A household floor robot rests its front on one swivelling caster. We need the roller that runs in it.

It turns on a fixed 3 mm steel pin, 13.5 mm above the floor. Measured from the pin's axis, the swivel's pocket leaves a radius of 14.2 mm and a width of 24.7 mm. The pin stands 9 mm behind the swivel axis, so the roller must twist on the spot each time the robot changes direction, without marking the floor or dragging.

The load is usually a few newtons, but the whole robot, 38 N, may land on it. Speed is up to 0.3 m/s, among dust, hair and damp. Quantity: 60,000 a year.

A straight cylinder would scrub along its whole width whenever the caster swivels. I make the roller a barrel: 13.5 mm radius in the middle, 10.5 mm at the ends, 24 mm wide. On a hard floor only the crown touches.

PA6 runs on a steel pin without a bush and stands the knocks. It is injection moulded and parted at the crown, its largest diameter, so both halves release.

The bore is 3.2 mm in the middle and opens toward each end by its draft. Even if only 8 mm of it bears, 38 N gives 38 / (3 × 8) = 1.6 MPa.

Deep recesses in both ends leave a 2.4 mm web and save material. The rim still grows from 1.3 mm at the ends to about 4.5 mm under the crown, so some sink there has to be watched in moulding.

CAD program (CadQuery, mm):

```python
"""Caster roller. Its z runs along the pin, which lies level in the robot; the origin is on the pin's axis, at the middle of the roller's width."""

import math
import cadquery as cq

DRAFT = 0.6
LEAN = math.tan(math.radians(DRAFT))
SIDES = (1, -1)
CASTER_R = 13.5
CASTER_W = 24

half = CASTER_W / 2
roller = (
    cq.Workplane("XZ")
    .moveTo(CASTER_R - 3, -half)
    .threePointArc((CASTER_R, 0), (CASTER_R - 3, half))
    .lineTo(1.6 + half * LEAN, half)
    .lineTo(1.6, 0)
    .lineTo(1.6 + half * LEAN, -half)
    .close()
    .revolve(360, (0, 0, 0), (0, 1, 0))
)

# ring pockets, narrowing toward the web by 1 degree on both walls
inset = (half - 1.2) * math.tan(math.radians(1))
for end in SIDES:
    pocket = (
        cq.Workplane("XZ")
        .polyline([
            (3.6, end * half),
            (CASTER_R - 4.3, end * half),
            (CASTER_R - 4.3 - inset, end * 1.2),
            (3.6 + inset, end * 1.2),
        ])
        .close()
        .revolve(360, (0, 0, 0), (0, 1, 0))
    )
    roller = roller.cut(pocket)

result = roller
```
